Holds a satellite antenna upright on top of a survey drone's mast. Datum: the mast tube's top end, up positive.

- Mast: carbon tube, 12 mm outside, 10 mm inside, no holes.
- Antenna: 26 mm across, 68 mm high, 26 g, flat underneath. Its lowest 20 mm is a base, solid but for the plug's thread and two M2.5 holes, 6 mm deep and 10.5 mm either side of the middle; the part above must not be screened by metal.
- A plug is screwed into the antenna's underside: a hexagon 8 mm across flats and 2.5 mm high, then a 4.5 mm body, ending 10 mm below the antenna. Its 1.8 mm lead runs down inside the mast.
- The plug's lower end must stay in view after fitting.
- The antenna is changed on site with one hex key; this part stays on the mast.
- Outdoor use, with rotor vibration. 50 a year.

Nylon does not screen the antenna, and at 50 a year powder printing gives socket, windows and cup in one piece without a mould.

The lower socket takes 16 mm of the mast with 0.15 mm of room all round for epoxy. Its neck is 21 mm across, a wall of about 4.4 mm. The antenna stands on a floor 24 mm above the mast's end. Its plug hangs down to 14 mm, in a 10 mm bore that also passes the hexagon, 9.2 mm over its corners. Two opposite windows, 9 mm wide and 17 mm high, show the plug's lower end.

The cup is 33 mm across and rises 25 mm round the antenna, past its solid base, so it cannot tip. A small boss on the side takes a 4 mm brass insert for an M3 screw. The screw presses on the base 4 mm above the floor, well below the part that receives. The antenna is turned so that neither M2.5 hole lies behind the screw, where the wall is only 1.25 mm. The screw has a nylon patch against vibration, as liquid thread lock could crack the antenna's case.

The part in build123d (millimetres):

```python
"""Antenna cup. From the top of the mast tube."""

from build123d import *

M3_CLEAR = 3.4
LEAD_IN = 0.5
PRINT_PLAY = 0.3
MAST_D = 12
COAX_HOLE = 10
CUP_D, CUP_NECK_D, CUP_SOCKET, CUP_UNDER, CUP_FLOOR, CUP_TOP, CUP_SCREW_Z, CUP_SCREW_ANGLE = 33, 21, 16, 20, 24, 49, 28, -55
CUP_BOSS_D, CUP_BOSS_END, INSERT_D, INSERT_LONG = 8, 18, 4, 4
HELIX_D = 26
CUP_WINDOW = 9
DOWN = (Align.CENTER, Align.CENTER, Align.MAX)


def turned(points):
    """The half section of a round piece, as (radius, height)."""
    with BuildSketch(Plane.XZ) as half:
        Polygon(*points, align=None)
    return half.sketch


r, neck, bore, hole = CUP_D / 2, CUP_NECK_D / 2, (HELIX_D + PRINT_PLAY) / 2, COAX_HOLE / 2
socket = (MAST_D + PRINT_PLAY) / 2
with BuildPart() as cup:
    revolve(turned([(socket + LEAD_IN, -CUP_SOCKET), (neck - 1, -CUP_SOCKET), (neck, 1 - CUP_SOCKET), (neck, CUP_UNDER), (r - 1, CUP_UNDER), (r, CUP_UNDER + 1),
                    (r, CUP_TOP - 1), (r - 1, CUP_TOP), (bore + LEAD_IN, CUP_TOP), (bore, CUP_TOP - LEAD_IN), (bore, CUP_FLOOR), (hole, CUP_FLOOR), (hole, 0),
                    (socket, 0), (socket, LEAD_IN - CUP_SOCKET)]))
    with BuildSketch(Plane.YZ):  # two opposite windows on the plug
        with Locations((0, CUP_UNDER / 2 + 1)):
            RectangleRounded(CUP_WINDOW, CUP_UNDER - 3, 2)
    extrude(amount=r, both=True, mode=Mode.SUBTRACT)
    with Locations(Rot(0, 0, CUP_SCREW_ANGLE) * Location((CUP_BOSS_END, 0, CUP_SCREW_Z), (0, 90, 0))):
        Cylinder(CUP_BOSS_D / 2, CUP_BOSS_END - r + 2, align=DOWN)
        CounterBoreHole(M3_CLEAR / 2, INSERT_D / 2, INSERT_LONG, CUP_BOSS_END - bore + 1)

result = cup.part
```
